A 400 A fused switch has twelve places where a 6.35 mm thick copper blade must be gripped on both faces: three switch jaws, three blade hinges and six fuse clips, and one part should serve them all. It bolts to a flat bar, the datum, through two 6.6 mm holes 22 mm apart, with its nuts on the blade's side; a switch blade hinges on a 6 mm shoulder bolt 48 mm above the bar, and a fuse blade 41.3 mm wide seats with its near edge at 34 mm. A coil spring on that bolt, or on a like one clear of the blade, supplies the grip, and in the jaws an arc plate starts 73.6 mm above the bar. Air is at 40 °C, up to 3.5 A/mm² is allowed, a 50 kA fault pushes a fuse clip sideways with about 525 N, and 12,000 are needed a year.

Twelve thousand a year pays for a stamping tool, so I make one clip for all places, from 2 mm half-hard copper with silver plate. Copper that runs warm loses its spring, so the leaves only conduct and the steel coil spring pinches them.

The leaves are 44 mm wide and stand 6.35 mm apart. At a bolt hole the pair keeps 2 x (44 - 6.2) x 2 = 151 mm², or 2.6 A/mm².

Each leaf has two holes. The one at 48 mm takes the hinge bolt. The one at 30 mm serves jaws and fuse clips, where the 6 mm bolt reaches up to 33 mm and just clears the fuse blade at 34.

The foot is 18 mm wide inside, which leaves room for the nuts over the two mounting holes. Above 60 mm the leaves flare to about 13.5 mm, so a blade finds its way in, and they end short of the arc plate.

Nothing braces the leaves sideways. I rely on the fault pulse being short, and that needs a test.

CAD program (CadQuery, mm):

```python
"""Contact clip. Switch jaw, blade hinge and fuse clip: a spring on a shoulder bolt pinches its half-hard, greased leaves."""

import math

import cadquery as cq

CLEAR = 6.6
BAR_T = 6.35
CLIP_W, CLIP_T, CLIP_LOW, CLIP_HIGH, CLIP_MOUTH = 44, 2, 30, 48, 60
CLIP_BOLTS = (-11, 11)
CLIP_SIDE = BAR_T / 2 + CLIP_T


def bent(plane, middle, width, t, r):
    """Sheet that is bent along a middle line, with half its width to each side of the plane."""
    outline = cq.Workplane(plane)
    radius = r + t / 2
    # up the left side of the middle line, then back along the other side
    for line, go in ((middle, cq.Workplane.moveTo), (middle[::-1], cq.Workplane.lineTo)):
        points = [cq.Vector(*p) for p in line]
        normals = [cq.Vector(a.y - b.y, b.x - a.x).normalized() for a, b in zip(points, points[1:])]
        start = points[0] + normals[0] * (t / 2)
        outline = go(outline, start.x, start.y)
        for p, n1, n2 in zip(points[1:-1], normals, normals[1:]):
            turn = math.copysign(radius, n1.cross(n2).z)
            centre = p + (n1 + n2) * (turn / (1 + n1.dot(n2)))
            a, m, b = [centre + n * (t / 2 - turn) for n in (n1, (n1 + n2).normalized(), n2)]
            outline = outline.lineTo(a.x, a.y).threePointArc((m.x, m.y), (b.x, b.y))
        end = points[-1] + normals[-1] * (t / 2)
        outline = outline.lineTo(end.x, end.y)
    return outline.close().extrude(width / 2, both=True)


def holes(plane, points, d, depth=1200):
    """Holes that reach depth / 2 to each side of the plane."""
    return cq.Workplane(plane).pushPoints(points).circle(d / 2).extrude(depth / 2, both=True)


x = CLIP_SIDE - CLIP_T / 2
leaf = [(10, CLIP_T / 2), (10, 12), (x, 21), (x, CLIP_MOUTH), (x + 3.5, CLIP_MOUTH + 8)]
result = (
    bent("XZ", [(-u, v) for u, v in leaf[::-1]] + leaf, CLIP_W, CLIP_T, CLIP_T)
    .cut(holes("XY", [(0, v) for v in CLIP_BOLTS], CLEAR, 2 * CLIP_T))
    .cut(holes("YZ", [(0, CLIP_LOW), (0, CLIP_HIGH)], 6.2))
)
```
